This door closes the battery compartment in the back of a white toy robot. Heights are from the floor, depths from the neck's axis to the rear, widths from the middle.

- Opening: 57 mm wide, from 23.5 up to 70.3 at the sides and 75 in the middle; corner radius 1.5.
- Continue the back's skin: at heights 32, 49 and 61 its depth is 45.4, 41 and 35.7 in the middle, and 39, 36.4 and 31.6 at the door's sides.
- Below the opening, 9 either side of the middle, are pockets 6.5 wide and 4 deep, free from depth 39.6 to 43, behind the skin.
- Top seat: 7.9 across, depth 24.3, height 71.6. Its screw has a 4.4 head, a 1.5 waist 6.3 long, then 4.5 of 2.3 thread. Behind the seat an open pocket runs in to depth 19.5, where the back's screw hole begins. Undone, it must stay with the door.
- Hold three 23 g cells in a 0.8 m drop; open only with a tool, swinging out from the top.
- 200,000 a year.

The door is part of the toy's visible skin, so I mould it in the same white ABS and cut it from the same curved surface, 1.4 mm thick, with a 0.2 mm gap all round.

Two hooks, 6 mm wide and 1.4 thick, reach 1.6 mm below the opening's edge and catch behind the back's skin. One screw at the top is then enough. It stands in a well with a 1.5 mm floor. The hole in that floor is a pilot hole of about 1.8 mm, which the 2.3 mm thread has to cut its way through. After that the 1.5 mm waist turns freely in it, and the undone screw can't fall out, because its thread passes back only by turning.

The top edge is bevelled by 25 degrees, so that it clears the back as the door swings on its hooks. Two panel lines, 20.5 mm either side of the middle, are grooves 0.3 mm deep.

The part in CadQuery (millimetres):

```python
"""Battery door."""

import math
import cadquery as cq

Y = cq.Vector(0, 1, 0)
SIDES = (1, -1)  # left, right
FAR = 120  # past every piece
WALL = 1.5
FINE_DRAFT = 0.6
LINE_W, LINE_DEEP = 0.6, 0.3  # panel lines
PILOT_D = 1.8
WELL_D, WELL_FLOOR, TOWER_D = 5, 1.5, 7.4
SEAM_Y, SEAM_LEAN = 21.5, 0.25  # the seam at floor level, and how far it comes forward for each mm up
TORSO = [(12, 35, -18.5, 41, 3.8, 2.8), (20, 38, -22, 45, 3.7, 2.7), (32, 40.4, -27.8, 45.4, 3.5, 2.6), (43.5, 43.7, -32.4, 42.6, 3.3, 2.6),
         (49, 44.8, -34.4, 41, 3.2, 2.6), (55, 45, -30.4, 38.7, 2.9, 2.7), (61, 44, -23.9, 35.7, 2.6, 2.7), (67.5, 41, -17.1, 31.4, 2.4, 2.7),
         (71, 36.8, -13.5, 28.9, 2.3, 2.6), (74, 30.5, -10, 26.3, 2.2, 2.5), (76.3, 23, -7, 23.7, 2.1, 2.3), (78, 15, -5, 20, 2, 2)]
COLLAR_Z = 88.6
SPINE_LINE = [(22.5, 78), (20.5, 73), (20.5, 22)]  # over back and door
DOOR_HALF, DOOR_LOW, DOOR_CORNER, DOOR_TOP, DOOR_GAP = 28.5, 23.5, 70.3, 75, 0.2
DOOR_SCREW = (0, 24.3, 71.6)
DOOR_EDGE_Y, DOOR_BEVEL = 25.4, 25  # its top edge is bevelled to swing clear
HOOK_X = 9
HOOK_Y = 41.3
HOOK_W = 6
HOOK_T = 1.4
HOOK_L = 1.6


def tan(degrees):
    return math.tan(math.radians(degrees))


def facing(y):
    """The workplane at y, with x to the right and z up; its normal is -y."""
    return cq.Workplane("XZ", origin=(0, y, 0))


def post(at, way, d, length, draft=FINE_DRAFT):
    """A boss, pin or bore that is d across at its start and widens by its draft."""
    return cq.Solid.makeCone(d / 2, d / 2 + length * tan(draft), length, at, way)


def half_section(level, u0, u1, base, crown, n, tilt):
    """Half a rounded outline: from u0 to u1 on the line base, bulging to crown. n: 2 an ellipse, 3 fuller. It leans in from base for draft."""
    middle, half, high = (u0 + u1) / 2, (u1 - u0) / 2, crown - base
    lean = min(0.05 * high, 0.5 * half)
    turns = [k * math.pi / 400 for k in range(401)]
    rise = [math.sin(t) ** (2 / n) if 0 < k < 400 else 0 for k, t in enumerate(turns)]
    fine = [
        cq.Vector(
            middle + (half - lean * r) * math.copysign(abs(math.cos(t)) ** (2 / n), math.cos(t)),
            base + high * r,
            level + tilt * high * r,
        )
        for t, r in zip(turns, rise)
    ]
    run = [0]
    for a, b in zip(fine, fine[1:]):
        run.append(run[-1] + (b - a).Length)
    points, i = [fine[0]], 0
    for k in range(1, 12):
        s = run[-1] * k / 12
        while run[i + 1] <= s:
            i += 1
        points.append(fine[i] + (fine[i + 1] - fine[i]) * ((s - run[i]) / (run[i + 1] - run[i])))
    points.append(fine[-1])
    ways = [cq.Vector(-lean, way * high, way * tilt * high).normalized() * (run[-1] / 12) for way in SIDES]
    curve = cq.Edge.makeSpline(points, tangents=ways, parameters=[float(k) for k in range(13)], scale=False)
    return cq.Wire.assembleEdges([curve, cq.Edge.makeLine(fine[-1], fine[0])])


def even(rows, count):
    """Rows at even steps, on curves that pass through the given ones and never overshoot them."""
    steps = [math.hypot(b[0] - a[0], max(abs(v - u) for u, v in zip(a[1:5], b[1:5]))) for a, b in zip(rows, rows[1:])]
    rates = [[(v - u) / h for u, v in zip(a, b)] for a, b, h in zip(rows, rows[1:], steps)]
    slopes = [rates[0], *([2 * p * q / (p + q) if p * q > 0 else 0 for p, q in zip(a, b)] for a, b in zip(rates, rates[1:])), rates[-1]]
    out = []
    for i in range(count):
        s, k = i * sum(steps) / (count - 1), 0
        while k < len(steps) - 1 and s > steps[k]:
            s, k = s - steps[k], k + 1
        t, h = s / steps[k], steps[k]
        out.append([(1 + 2 * t) * (1 - t) ** 2 * a + t * (1 - t) ** 2 * h * p + t * t * (3 - 2 * t) * b + t * t * (t - 1) * h * q
                    for a, b, p, q in zip(rows[k], rows[k + 1], slopes[k], slopes[k + 1])])
    return out


def half_body(rows, count, wall=0, past=0, ends=(1, 1)):
    """A smooth half shell's body through rows (level, u0, u1, base, crown, n), or with wall the room in it.
    past: how far it runs on beyond its base; ends: the draft of its two flat ends, in degrees."""
    inner = []
    for k, (level, u0, u1, base, crown, n) in enumerate(rows):
        a, b = rows[max(k - 1, 0)], rows[min(k + 1, len(rows) - 1)]
        step = lambda i: wall * math.hypot(1, (b[i] - a[i]) / (b[0] - a[0]))
        inner.append((level, u0 + step(1), u1 - step(2), base - past, crown - step(4), n))
    tilts = [tan(ends[0]) * max(0, 1 - 4 * k / count) - tan(ends[1]) * max(0, 1 - 4 * (count - 1 - k) / count) for k in range(count)]
    return cq.Solid.makeLoft([half_section(*row, tilt) for row, tilt in zip(even(inner, count), tilts)])


def seam(z):
    return SEAM_Y - SEAM_LEAN * z


def beyond_seam():
    """The side of the seam on which the other shell lies."""
    return (
        cq.Workplane("YZ", origin=(-FAR, 0, 0))
        .polyline([(seam(-FAR), -FAR), (seam(2 * FAR), 2 * FAR), (-FAR, 2 * FAR), (-FAR, -FAR)])
        .close()
        .extrude(2 * FAR)
    )


def torso_body(wall=0):
    rows = [(z, -half, half, seam(z), back, n_back) for z, half, _, back, _, n_back in TORSO]
    floor = [a + (b - a) * wall / (rows[1][0] - rows[0][0]) for a, b in zip(*rows[:2])]
    return half_body([floor, *rows[1:]], 26, wall, 0.5 + wall / 4)


def panel_lines(line, inner, radius=6):
    """Grooves along a line that is drawn as seen from the front, and its mirror image, down to the body inner."""
    top, bend, foot = line
    turn = math.atan2(top[0] - bend[0], top[1] - bend[1])
    setback = radius * math.tan(turn / 2)
    return (
        facing(FAR / 2)
        .moveTo(*foot)
        .lineTo(bend[0], bend[1] - setback)
        .tangentArcPoint((bend[0] + setback * math.sin(turn), bend[1] + setback * math.cos(turn)), relative=False)
        .lineTo(*top)
        .offset2D(LINE_W / 2)
        .extrude(FAR)
        .mirror("YZ", union=True)
        .cut(cq.Workplane(obj=inner))
    )


def door_outline(grow):
    half = DOOR_HALF + grow
    return (
        facing(FAR / 2)
        .moveTo(half, DOOR_CORNER + grow)
        .lineTo(half, DOOR_LOW - grow)
        .lineTo(-half, DOOR_LOW - grow)
        .lineTo(-half, DOOR_CORNER + grow)
        .threePointArc((0, DOOR_TOP + grow), (half, DOOR_CORNER + grow))
        .close()
        .extrude(FAR / 2)
        .edges("|Y")
        .fillet(1.5 + grow)
        .cut(beyond_seam().translate((0, 2, 0)))
    )


def door_bevel():
    corner_z = DOOR_CORNER + 2 * DOOR_GAP
    above = (
        facing(DOOR_EDGE_Y)
        .moveTo(DOOR_HALF, corner_z)
        .threePointArc((0, DOOR_TOP - DOOR_GAP + 0.05), (-DOOR_HALF, corner_z))
        .lineTo(-DOOR_HALF, COLLAR_Z)
        .lineTo(DOOR_HALF, COLLAR_Z)
        .close()
    )
    return cq.Solid.extrudeLinear(above.val(), [], cq.Vector(0, -1, -tan(DOOR_BEVEL)) * 5)


def hook_blocks(y, z, deep, high):
    """A block at each hook, from y back and from z up."""
    return (
        cq.Workplane("XY", origin=(0, 0, z))
        .pushPoints([(side * HOOK_X, y) for side in SIDES])
        .box(HOOK_W, deep, high, centered=(True, False, False))
    )


screw = cq.Vector(*DOOR_SCREW)
well_floor = screw + Y * WELL_FLOOR

# The room inside, less the wall round the screw's well and the pads behind the hooks
room = (
    cq.Workplane(obj=torso_body(WALL - 0.1))
    .cut(cq.Workplane(obj=post(screw, Y, TOWER_D, 10)))
    .cut(hook_blocks(HOOK_Y + 0.3, DOOR_LOW, FAR - HOOK_Y - 0.3, 2.5))
)

door = (
    door_outline(-DOOR_GAP)
    .intersect(cq.Workplane(obj=torso_body()))
    .cut(panel_lines(SPINE_LINE, torso_body(LINE_DEEP)))
    .cut(room)
    .union(hook_blocks(HOOK_Y, DOOR_LOW - HOOK_L, HOOK_T, HOOK_L + 2.5))
    .cut(cq.Workplane(obj=door_bevel()))
    .cut(cq.Workplane(obj=post(screw, Y * -1, TOWER_D, 3)))
    .cut(cq.Workplane(obj=post(well_floor, Y, WELL_D, 10)))
)

# The screw's hole, with a lead-in
door = door.cut(
    cq.Workplane(obj=post(well_floor - Y * 2, Y, PILOT_D + 0.08 - 2 * 2 * tan(FINE_DRAFT), 3))
).cut(cq.Workplane(obj=post(well_floor - Y * 0.35, Y, PILOT_D, 0.45, 40)))

result = door
```
